A rover's flexible wheel needs something to bite into loose rock, and this piece does it: twenty to a wheel, 200 a year. It sits on a flat steel strip, 60 mm wide, that lies over a bar of the rim at 228.4 mm radius. Measured round the rim from the bar assembly's centre line, the bar supports it from 16 to 24 mm, and two M3 threads lie at 20 mm, 13.5 mm either side of the strip's middle. The tip must stay within 255 mm of the axle.

If one cleat snags, it takes the wheel's full 14 N m, about 56 N at its tip. A jolt presses it inward with 590 N. It scrapes over sharp, dusty rock all day.

The piece is an L: a foot under the screws and a blade across the rolling direction. I mill it from 6061-T6 and anodise it dark.

The blade is 48 mm wide, inside the 60 mm strip, 20 mm high and 2.5 mm thick. It stands at the foot's outer end, 29 mm from the centre line, so its tip runs at √(248.4² + 29²) = 250 mm. A snag of 56 N at 18 mm above the foot gives 1.0 N m, or 20 MPa in the blade.

The foot is 15 mm long and 2 mm thick. The blade stands past the bar's edge, so a jolt bends the foot: 590 N × 3.75 mm on 32 mm³ is about 70 MPa, against 276 at yield.

The screw holes lie 9 mm from the blade's outer face, which leaves room for M3 button heads beside the 1.5 mm root fillet. The blade's top corners are rounded to 3 mm.

The part in build123d (millimetres):

```python
"""Cleat. The blade's outer face lies on x = 0, 29 mm from the bar assembly's centre line, and the foot rests on the strip at z = 0."""

from build123d import *

CLEAR = {3: 3.4, 4: 4.5, 5: 5.5, 6: 6.6}  # clearance holes, ISO 273 medium
CLEAT_W, CLEAT_H, CLEAT_T, CLEAT_FOOT, CLEAT_FOOT_T, CLEAT_ROOT_R, CLEAT_CORNER_R = 48, 20, 2.5, 15, 2, 1.5, 3
CLEAT_X, CLEAT_SCREW_X, CLEAT_SCREW_PITCH = 29, 20, 27

with BuildPart() as cleat:
    with BuildSketch(Plane.XZ) as section:
        Polygon((0, 0), (0, CLEAT_H), (-CLEAT_T, CLEAT_H), (-CLEAT_T, CLEAT_FOOT_T), (-CLEAT_FOOT, CLEAT_FOOT_T), (-CLEAT_FOOT, 0), align=None)
        fillet(section.vertices().sort_by_distance((-CLEAT_T, CLEAT_FOOT_T, 0))[0], CLEAT_ROOT_R)
    extrude(amount=CLEAT_W / 2, both=True)
    fillet(cleat.edges().filter_by(Axis.X).group_by(Axis.Z)[-1], CLEAT_CORNER_R)
    with Locations((CLEAT_SCREW_X - CLEAT_X, 0, CLEAT_FOOT_T)), GridLocations(0, CLEAT_SCREW_PITCH, 1, 2):
        Hole(CLEAR[3] / 2, CLEAT_FOOT_T)

result = cleat.part
```
